Welders in gloves work a turntable from a hand-held box, and this is its face; 200 are needed a year. The box is an open steel tray, 130 × 190 mm, with four M4 posts level with its rim at ±57 mm across and ±87 mm along from the middle. A cable enters at one short end. The face carries three toggle switches (M12 neck, body 19 × 29 mm), a speed potentiometer (M7 neck, 20 mm knob), an emergency stop (22.3 mm hole, 30 mm head) and a display that snaps into a cut-out of 68 × 33 mm. The stop must be easy to hit and hard to confuse with the rest. The box is laid down among spatter and dust.

Gloved hands set the layout. The three toggles stand in a row at the cable end, 34 mm apart, which leaves 15 mm between their bodies. Knob and stop share the middle, 58 mm apart, so 33 mm stay free between the knob and the stop's head. The display lies at the far end, where the hand doesn't cover it.

The plate is 2 mm aluminium, 130 × 190 mm, and closes the tray to its edges. It is light to hold and carried at all four corners, by 4.5 mm holes over the posts.

Every opening is laser-cut, so the plate needs no other machining. It is tumbled and then powder-coated all over. Powder runs into the openings, so those for the controls are cut 0.2 mm larger: 12.4 mm for the toggles, 7.5 mm for the potentiometer, 22.5 mm for the stop and 68.2 × 33.2 mm for the display. That saves masking six openings on each panel.

A plain coat doesn't tell the toggles for rotation, tilt and reset apart or show which way the first two move the table, and it gives the stop no yellow ground. So the coat is screen-printed in white and yellow, with two-part ink that stands the rubbing of gloves. Each control has its name beside it in white letters 4 mm high, the first two toggles have an arrow at each throw, and the knob has an arc that thickens toward fast. The stop stands on a printed yellow disc of 60 mm, which shows 15 mm wide all round its head and stays 18 mm clear of the knob.

The part in FreeCAD (millimetres):

```python
"""Pendant panel."""

import FreeCAD as App
import Part
from FreeCAD import Vector

CLEAR = {4: 4.5, 5: 5.5, 6: 6.6, 8: 9, 10: 11, 12: 13.5, 16: 17.5}


def square(x, y=None):
    """The four corners of a centred hole pattern."""
    return [(a * x, b * (y or x)) for a, b in ((1, 1), (-1, 1), (-1, -1), (1, -1))]


PENDANT = dict(w=130, long=190, t=2, posts=square(57, 87))
TOGGLES = [(-34, -62), (0, -62), (34, -62)]  # rotation, which stays on; tilt and reset, which spring back
KNOB_AT, STOP_AT, DISPLAY_AT, DISPLAY_CUT = (-30, -8), (28, -8), (0, 55), (68, 33)
COAT_ROOM = 0.2  # the powder runs into the panel's holes
# printed on the coat: the controls' names and directions in white, and a yellow disc of 60 round the stop

w, long, t = PENDANT["w"], PENDANT["long"], PENDANT["t"]
panel = Part.makeBox(w, long, t, Vector(-w / 2, -long / 2, 0))
panel = panel.makeFillet(3, [e for e in panel.Edges if e.BoundBox.ZLength > t / 2])

cuts = []
for points, d in ((PENDANT["posts"], CLEAR[4]), (TOGGLES, 12.2 + COAT_ROOM), ([KNOB_AT], 7.3 + COAT_ROOM), ([STOP_AT], 22.3 + COAT_ROOM)):
    for x, y in points:
        cuts.append(Part.makeCylinder(d / 2, t + 2, Vector(x, y, -1)))

display_w, display_h = [size + COAT_ROOM for size in DISPLAY_CUT]
cuts.append(Part.makeBox(display_w, display_h, t + 2, Vector(DISPLAY_AT[0] - display_w / 2, DISPLAY_AT[1] - display_h / 2, -1)))

result = panel.cut(cuts)
Part.show(result)
```
